Each ear of a toy robot's head houses a push button. Datum: the head's centre; x outward along the button's axis, y back, z up, in mm.
- Head: two shells that meet at y 0 and close round the ear. Their opening has a radius of 12.5, drawn out to a 3.1 radius tip 15.2 behind the axis. Just above and below it, the wall's inner face lies at x 25.6 to 26.2. Ribs at z ±13.2 offer a stop at x 23.9.
- Button: 16 across, with a flange 17.4 across and 1 thick whose outer face rests at x 31.2. It is put in from inside, moves inward under 1 mm, and must not fall out or turn. Its flange has a notch 1.5 wide at the rear, from y 8.1 outward.
- The robot's arms swing past at x 39.4.
- The ear must stay in when pulled or pushed, without screws or glue.
- 200,000 a year, for left and right.

The two head shells can trap the ear, so it holds by its shape. Inside the head it has a flange, 27.4 mm high and 1.2 mm thick, which overlaps the opening's edge by 1.2 mm at top and bottom and stops a pull. The ribs at x 23.9 stop a push.

Outside, the teardrop narrows to a top at x 32.7, well clear of the arms. The inside is hollowed to walls of about 1.3 mm, and ends in a ledge at x 31.2, where the button's flange rests. The tail ends at y 18.2, and the hollow follows it to about y 16.9, and leaves about 1.3 mm under its slope too. A hollow that stopped at y 13.0 would leave up to 5.2 mm of solid ABS there, which would sink on the visible outside. The hole through the ledge is 16.3 mm, so the button slides freely while its flange overlaps by about 0.5 mm. A rib 1.2 mm wide enters the flange's notch and keeps the button from turning.

The piece is alike above and below its axis, so one ABS mould serves both sides of the head. The mould parts behind the flange, where the gate stays hidden.

The part in CadQuery (millimetres):

```python
"""Ear."""

import math
import cadquery as cq

DRAFT, RIB, PLAY = 0.6, 1.2, 0.1
EAR_R, EAR_TIP_R, EAR_TIP_Y = 12.4, 3, 15.2
EAR_BASE_X, EAR_FLANGE_X, EAR_TOP_X, EAR_TOP_R, EAR_FLANGE_R, EAR_WALL = 24, 25.2, 32.7, 9.5, 13.7, 1.3
EAR_BUTTON_R = 8
EAR_LEDGE_X = 31.2
EAR_KEY_Y = 8.2


def polar(r, angle):
    return r * math.cos(angle), r * math.sin(angle)


def across(x):
    """An upright plane at x; its coordinates are y and z."""
    return cq.Workplane("YZ", origin=(x, 0, 0))


def teardrop(x, r, tip_r, tip):
    """The ear's outline: a circle that is drawn out backward to a round tip."""
    turn = math.acos((r - tip_r) / tip)
    (a, b), (c, d) = polar(r, turn), polar(tip_r, turn)
    return (
        across(x)
        .moveTo(a, b)
        .threePointArc((-r, 0), (a, -b))
        .lineTo(tip + c, -d)
        .threePointArc((tip + tip_r, 0), (tip + c, d))
        .close()
    )


def ear_cone(inset=0):
    base = teardrop(EAR_BASE_X - 1, EAR_R + 3.7 - inset, EAR_TIP_R + 3.9 - inset, EAR_TIP_Y + 2)
    top = teardrop(EAR_TOP_X, EAR_TOP_R - inset, EAR_TOP_R - 0.9 - inset, 1.4)
    return cq.Workplane(obj=cq.Solid.makeLoft([base.val(), top.val()], True))


def ear_room():
    """The hollow, which follows the tail; the second cone keeps the wall under the tail's steeper slope."""
    return (
        teardrop(EAR_BASE_X - 1, EAR_R - EAR_WALL, EAR_TIP_R - EAR_WALL, EAR_TIP_Y)
        .extrude(EAR_LEDGE_X - EAR_BASE_X + 1, taper=DRAFT)
        .intersect(ear_cone(1.25 * EAR_WALL))
        .intersect(ear_cone(EAR_WALL / 3).translate((-EAR_WALL, 0, 0)))
    )


flange = across(EAR_BASE_X).circle(EAR_FLANGE_R).extrude(EAR_FLANGE_X - EAR_BASE_X)
beyond = cq.Workplane("XZ", origin=(0, -EAR_R - PLAY, 0)).rect(300, 300).extrude(300)
button = across(EAR_BASE_X).circle(EAR_BUTTON_R + 1.5 * PLAY).extrude(12)
key = (
    cq.Workplane("XY")
    .box(3, EAR_R - EAR_KEY_Y, RIB, centered=(False, False, True))
    .translate((EAR_LEDGE_X - 2.5, EAR_KEY_Y, 0))
    .intersect(ear_cone(EAR_WALL / 2))
)

result = (
    teardrop(EAR_BASE_X, EAR_R, EAR_TIP_R, EAR_TIP_Y)
    .extrude(10, taper=DRAFT)
    .intersect(ear_cone())
    .union(flange)
    .cut(ear_room())
    .cut(beyond)
    .cut(button)
    .union(key)
)
```
